- Top cover of a small drone: closes the frame and guards four propellers while letting air through. 100,000 a year.
- Datum: floor under the craft's centre, z up, nose toward -x.
- Propellers: 38.5 mm across, at x, y = ±32, reaching z 23.9.
- Frame: ten sloped barbs, 5.2 mm wide, tips 54.7 mm from the centre, on tabs about 6.5 mm wide that end at z 23.6. Nose and tail: at ±29, catching at z 20.3. Sides: at -29, 0 and 29, catching at z 20.9. The frame's underside is at z 17.5, rising to 19.6 at the sides.
- Motor leads enter the frame's spine through four slits, about 1.4 mm wide and open upward, at x ±11, y ±10.5. They must stay below z 23.5.
- Button: 7.2 mm square at x 23.5, top at z 30.8.
- Lens: 6.26 mm, pressed into the nose from inside at z 23.
- Load: 10 N on the button while the cover's rim is held.
- Room: 125 x 125 x 35 mm.

Air, guarding and snapping all have to come from one thin piece, so I mould it in ABS with 0.9 mm walls. The skirt has 1° of draft.

Two round-ended bays, 107.6 x 42.6 mm, open the deck over the propellers. Bars 1.2 mm wide cross them as the guard. The deck is crowned, 31 mm high in the middle and 27 mm at the sides.

Each barb gets a 6 x 1.1 mm window in a raised pad, which adds 0.5 mm of wall where the sill is loaded. The side windows follow their higher barbs, which leaves 1.1 mm of wall under them where the lower edge rises. Shared evenly, 10 N is 1 N a snap. Those near the button carry more, so this needs a test.

Four tongues reach down to z 23.5 and close the lead slits. The button's opening is 8.0 mm square, 0.4 mm clear all round. The lens hole is countersunk outside. Windows and lens hole need four slides in the mould.

The model, in FreeCAD:

```python
"""Upper shell."""

import FreeCAD as App
import Part
from FreeCAD import Vector
from math import atan2, cos, degrees, hypot, radians, sin, sqrt, tan

PLAN = 110
HEIGHT = 31
CORNER_AT = 32.5  # centres of the corners and of the bays' round ends
CROWN_R = 380
BELLY = 17.5  # underside, flat in the middle and rising toward the sides
BELLY_FLAT = 30
BELLY_R = 140
SHELL, WALL = 0.9, 0.9  # walls of the upper shell and of the lower frame
INNER_R = 0.4
PLAY = 0.2  # between two mouldings, each good to 0.1
SKIRT_DRAFT = 1
DRAFT = 0.6
EDGE_R = 0.7
BAY_R = 21.3
SPINE = 11  # half the width of the spine
BAR_FIRST = 12.5
BAR_PITCH = 20
BAR_ROOT, BAR_RIM = 10.5, 54
FORK_Y = 32
FORK_ROOT = 15.5
FORK_R = 1.2
UPPER_BAR = 1.2
UPPER_BAR_R = 0.35
MESH_R = 0.25
SNAP_AT = 29
PAD_WIDE, PAD_PROUD, PAD_FROM, PAD_TO = 10, 0.5, 19.3, 23
CATCH_WIDE, CATCH_FROM, CATCH_HIGH = 6, 20.3, 1.1
SIDE_CATCH_FROM = 20.9  # the side windows stand 0.6 higher, so that a full wall runs under them
TAB_WIDE = 6.5
TAB_TOP = 23.6
GUIDE_WIDE, GUIDE_PROUD = 0.6, 0.3
SLIT_WIDE, SLIT_TOP = 1.2, 23.5  # open upward and closed by a tongue, so that a lead with its plug can be laid in
KEY_AT = 23.5
KEY_SIDE = 7.2
KEY_R = 1.2
KEY_GAP = 0.4
LENS_Z = 23
LENS_D = 6.2
SIDES = (1, -1)
QUARTERS = [(sx, sy) for sx in SIDES for sy in SIDES]
SNAPS = [
    (
        (App.Placement(Vector(), App.Rotation(Vector(0, 0, 1), turn)) * App.Placement(Vector(0, along, 0), App.Rotation())).toMatrix(),
        SIDE_CATCH_FROM if turn % 180 else CATCH_FROM,
    )
    for turn in (0, 90, 180, 270)
    for along in (-SNAP_AT, 0, SNAP_AT)
    if along or turn % 180
]


def lean(high, angle=DRAFT):
    return high * tan(radians(angle))


def skirt(z):
    """Half the body's outside width at a height."""
    return PLAN / 2 + lean(HEIGHT - z, SKIRT_DRAFT)


SLIT_MOUTH = SLIT_WIDE + 2 * lean(HEIGHT - BELLY - WALL)


def rounded_rectangle(wide, high, r, z=0):
    x, y = wide / 2 - r, high / 2 - r
    corners = []
    for cx, cy, turn in ((x, y, 0), (-x, y, 90), (-x, -y, 180), (x, -y, 270)):
        corners.append([Vector(cx + r * cos(radians(turn + a)), cy + r * sin(radians(turn + a)), z) for a in (0, 45, 90)])
    edges = []
    for corner, following in zip(corners, corners[1:] + corners[:1]):
        edges.append(Part.Arc(*corner).toShape())
        edges.append(Part.LineSegment(corner[2], following[0]).toShape())
    return Part.Wire(edges)


def outline(half, z):
    """The rounded square in plan."""
    return rounded_rectangle(2 * half, 2 * half, half - CORNER_AT, z)


def rib(x, y, long, wide, z0, z1):
    """A drafted block that is long x wide at z0 and narrows toward z1."""
    ends = []
    for z in (z0, z1):
        a = long / 2 - lean(abs(z - z0))
        b = wide / 2 - lean(abs(z - z0))
        ends.append(Part.makePolygon([Vector(x + i * a, y + j * b, z) for i, j in ((-1, -1), (1, -1), (1, 1), (-1, 1), (-1, -1))]))
    return Part.makeLoft(ends, True, True)


def crown(inset):
    """All that lies under the deck's surface, lowered by inset."""
    end = HEIGHT - CROWN_R + sqrt((CROWN_R - inset) ** 2 - PLAN**2)
    left, right = Vector(-PLAN, -PLAN, end), Vector(-PLAN, PLAN, end)
    arc = Part.Arc(left, Vector(-PLAN, 0, HEIGHT - inset), right).toShape()
    rest = Part.makePolygon([right, Vector(-PLAN, PLAN, -HEIGHT), Vector(-PLAN, -PLAN, -HEIGHT), left])
    return Part.Face(Part.Wire([arc, *rest.Edges])).extrude(Vector(2 * PLAN, 0, 0))


def belly():
    """All that lies under the belly's surface."""
    end = PLAN / 2 + 2
    run = end - BELLY_FLAT
    top = BELLY + BELLY_R - sqrt(BELLY_R**2 - run**2)
    half_turn = atan2(run, BELLY + BELLY_R - top) / 2
    mid_y = BELLY_FLAT + BELLY_R * sin(half_turn)
    mid_z = BELLY + BELLY_R * (1 - cos(half_turn))

    def at(y, z):
        return Vector(-PLAN, y, z)

    edges = [
        Part.LineSegment(at(-BELLY_FLAT, BELLY), at(BELLY_FLAT, BELLY)).toShape(),
        Part.Arc(at(BELLY_FLAT, BELLY), at(mid_y, mid_z), at(end, top)).toShape(),
        *Part.makePolygon([at(end, top), at(PLAN, top), at(PLAN, -HEIGHT), at(-PLAN, -HEIGHT), at(-PLAN, top), at(-end, top)]).Edges,
        Part.Arc(at(-end, top), at(-mid_y, mid_z), at(-BELLY_FLAT, BELLY)).toShape(),
    ]
    return Part.Face(Part.Wire(edges)).extrude(Vector(2 * PLAN, 0, 0))


def hull(inset, edge_r):
    """The drafted and crowned body, or the room that a wall of inset leaves in it."""
    start = BELLY - 1 - inset
    body = Part.makeLoft([outline(skirt(z) - inset, z) for z in (start, HEIGHT + 1)], True, True)
    body = body.common(crown(inset))
    top = max(body.Faces, key=lambda f: f.CenterOfMass.z)
    return body.makeFillet(edge_r, top.Edges)


def lattice_bars(wide):
    """Diamonds over the rotors and a fork at mid-bay."""
    a, b, c = (BAR_FIRST + k * BAR_PITCH for k in range(3))
    root = (a + BAR_PITCH * (FORK_ROOT - BAR_ROOT) / (BAR_RIM - BAR_ROOT), FORK_ROOT)
    bars = [((b, BAR_ROOT), (a, BAR_RIM)), ((c, BAR_ROOT), (b, BAR_RIM)), ((0, FORK_Y), (a, BAR_RIM)), ((0, FORK_Y), root)]
    bars += [((b, BAR_ROOT), (c, BAR_RIM)), ((a, BAR_ROOT), (b, BAR_RIM))]
    net = []
    for sx, sy in QUARTERS:
        for (x0, y0), (x1, y1) in bars:
            bar = Part.makeBox(hypot(x1 - x0, y1 - y0), wide, 4 * HEIGHT, Vector(0, -wide / 2, -HEIGHT))
            bar.rotate(Vector(0, 0, 0), Vector(0, 0, 1), degrees(atan2(sy * (y1 - y0), sx * (x1 - x0))))
            bar.translate(Vector(sx * x0, sy * y0, 0))
            net.append(bar)
    return net


def meshes(bays, bar, corner_r):
    """The openings that the bars leave in the bays."""

    def at_fork(edge):
        x, y = edge.CenterOfMass.x, abs(edge.CenterOfMass.y)
        return hypot(x, y - FORK_Y) < 2 * bar and y < FORK_Y + bar / 2

    def uprights(solid):
        return [e for e in solid.Edges if e.BoundBox.ZLength > HEIGHT]

    bars = lattice_bars(bar)
    out = []
    for bay in bays:
        for opening in bay.cut(bars).Solids:
            opening = opening.makeFillet(corner_r, [e for e in uprights(opening) if not at_fork(e)])
            fork = [e for e in uprights(opening) if at_fork(e)]
            if fork:
                opening = opening.makeFillet(FORK_R, fork)
            out.append(opening)
    return out


def deck_bays():
    bays = []
    for y in (CORNER_AT, -CORNER_AT):
        x, low, high = CORNER_AT, y - BAY_R, y + BAY_R
        edges = [
            Part.LineSegment(Vector(-x, low, 0), Vector(x, low, 0)).toShape(),
            Part.Arc(Vector(x, low, 0), Vector(x + BAY_R, y, 0), Vector(x, high, 0)).toShape(),
            Part.LineSegment(Vector(x, high, 0), Vector(-x, high, 0)).toShape(),
            Part.Arc(Vector(-x, high, 0), Vector(-x - BAY_R, y, 0), Vector(-x, low, 0)).toShape(),
        ]
        bays.append(Part.Face(Part.Wire(edges)).extrude(Vector(0, 0, 2 * HEIGHT)))
    return bays


def snap_pad():
    """The raised frame round a catch window."""
    z = (PAD_FROM + PAD_TO) / 2
    wide, high, r = PAD_WIDE + PAD_PROUD, PAD_TO - PAD_FROM + PAD_PROUD, 2 * PAD_PROUD
    inward = lean(2 * PAD_PROUD, 25)
    pad = Part.makeLoft(
        [
            rounded_rectangle(wide, high, r),
            rounded_rectangle(wide - 2 * inward, high - 2 * inward, r - inward, 2 * PAD_PROUD),
        ],
        True,
        True,
    )
    # Width along y, height along z, proud along x
    place = App.Placement(Vector(skirt(z) - PAD_PROUD, 0, z), App.Rotation(Vector(1, 1, 1), 120))
    return pad.transformed(place.toMatrix())


def make_upper_shell():
    inside = hull(SHELL, INNER_R)
    # Guide ribs above each snap tab
    face = skirt(TAB_TOP) - SHELL
    ribs = []
    for y in (-(TAB_WIDE - GUIDE_WIDE) / 2, (TAB_WIDE - GUIDE_WIDE) / 2):
        guide = rib(face, y, 2 * GUIDE_PROUD + 0.15, GUIDE_WIDE + 0.15, HEIGHT, TAB_TOP + PLAY)
        ribs += [guide.transformed(snap) for snap, _ in SNAPS]
    # Tongues that close the lead slits from above
    ribs += [rib(sx * SPINE, sy * (SPINE - WALL), SLIT_MOUTH - PLAY, 2 * WALL, HEIGHT, SLIT_TOP) for sx, sy in QUARTERS]
    inside = inside.cut(ribs)

    shell = hull(0, EDGE_R)
    pad = snap_pad()
    shell = shell.fuse([pad.transformed(snap) for snap, _ in SNAPS]).removeSplitter()
    shell = shell.cut(inside)
    shell = shell.cut(belly())
    # Bays and lattices
    shell = shell.cut(meshes(deck_bays(), UPPER_BAR, MESH_R))
    decks = [f for f in shell.Faces if isinstance(f.Surface, Part.Cylinder) and abs(f.Surface.Radius - CROWN_R) < 0.01]
    deck = max(decks, key=lambda f: f.Area)
    rims = [e for w in deck.Wires if not w.isSame(deck.OuterWire) for e in w.Edges]
    shell = shell.makeFillet(UPPER_BAR_R, rims)
    # Catch windows
    windows = []
    for snap, sill in SNAPS:
        window = Part.makeBox(3, CATCH_WIDE, CATCH_HIGH, Vector(PLAN / 2 - 1.5, -CATCH_WIDE / 2, sill))
        windows.append(window.transformed(snap))
    shell = shell.cut(windows)
    # Opening for the key
    side = KEY_SIDE + 2 * KEY_GAP
    key = Part.Face(rounded_rectangle(side, side, KEY_R + KEY_GAP, HEIGHT - 2 * WALL)).extrude(Vector(0, 0, 4 * WALL))
    key.translate(Vector(KEY_AT, 0, 0))
    shell = shell.cut(key)
    # Countersunk hole for the lens
    nose, r = -skirt(LENS_Z), LENS_D / 2
    sink = Part.makeCone(r + 1.1, r, 0.8, Vector(nose - 0.4, 0, LENS_Z), Vector(1, 0, 0))
    bore = Part.makeCylinder(r, 1.6, Vector(nose + 0.4, 0, LENS_Z), Vector(1, 0, 0))
    return shell.cut([sink, bore])


result = make_upper_shell()
Part.show(result)
```
